Users tilt the camera head of a toy quadcopter with a fingertip, and it must then stay put in flight. This part gives the friction.

- It sits between the head's flat side and a bracket's flat face. On its other side the head has a collar 7.6 mm across, which bears on the second bracket; head and brackets are ABS. With the collar pushed against that bracket, the washer's gap is 0.89 mm. Moulding tolerances change that gap by about a tenth of a millimetre.
- On the tilt axis a trunnion 4 mm across passes through, with a tab 1.8 mm wide that reaches 4 mm from the axis to one side. Both turn with the head, by 90°. In each bracket's face the tab runs in a recess, a quarter sector widened by the tab, which reaches 4.2 mm from the axis. Recess and trunnion hole take 28 mm² of the face.
- The bracket's lower edge is 5.8 mm from the axis.
- A finger pushes 7 mm from the axis and should need 2 to 5 N.
- The side load on the brackets should stay below 10 N.
- The head is balanced and weighs 3 g; motors shake it.
- 200,000 a year.

The gap varies by about a ninth of its width, so a hard washer would be either loose or jammed. I use a self-adhesive microcellular polyurethane foam, 1.2 mm thick, which is squeezed by 0.31 mm, about a quarter.

At that squeeze it presses with some 0.07 MPa. The ring is 11 mm across, just inside the bracket's edge, and has about 74 mm² left after the hole. Some 9 mm² of that lie over the bracket's recess and press on nothing, so 65 mm² bear and the force is 4.5 N. With a mean radius of 4.3 mm and a friction coefficient of about 1, the washer gives 19 mN m. The collar bears on the other bracket with the same 4.5 N; at a mean radius of 3 mm and a coefficient of about 0.35 it adds 5 mN m. I expect 24 mN m in all, or 3.4 N at the finger. Both coefficients have to be tested.

The hole is a rounded keyhole with at least 0.1 mm round trunnion and tab, so the washer slips over both and turns with the head. A flat shape like this is die-cut from sheet, hole and rim in one stroke.

The part in CadQuery (millimetres):

```python
"""Friction washer."""

import cadquery as cq

TRUNNION = 4
STOP_TAB = 1.8
STOP_TAB_REACH = 4
WASHER, WASHER_THICKNESS = 11, 1.2  # self-adhesive microcellular polyurethane, 0.07 MPa at a quarter of squeeze: 4.5 N and about 19 mN m of friction


def washer_hole():
    """Corners and their radii; the hole passes a trunnion with its stop tab."""
    bore, tab = TRUNNION / 2 + 0.1, STOP_TAB / 2 + 0.1
    half = [(-bore, bore, TRUNNION / 2), (bore / 2, bore, 1), (STOP_TAB_REACH + 0.2, tab, 0.3)]
    return [*half, *[(x, -y, radius) for x, y, radius in reversed(half)]]


corners = washer_hole()
hole = cq.Workplane("XY").polyline([corner[:2] for corner in corners]).close().extrude(WASHER_THICKNESS)
for x, y, radius in corners:
    hole = hole.edges(cq.selectors.NearestToPointSelector((x, y, WASHER_THICKNESS / 2))).fillet(radius)

washer = cq.Workplane("XY").circle(WASHER / 2).extrude(WASHER_THICKNESS).cut(hole)

result = washer
```
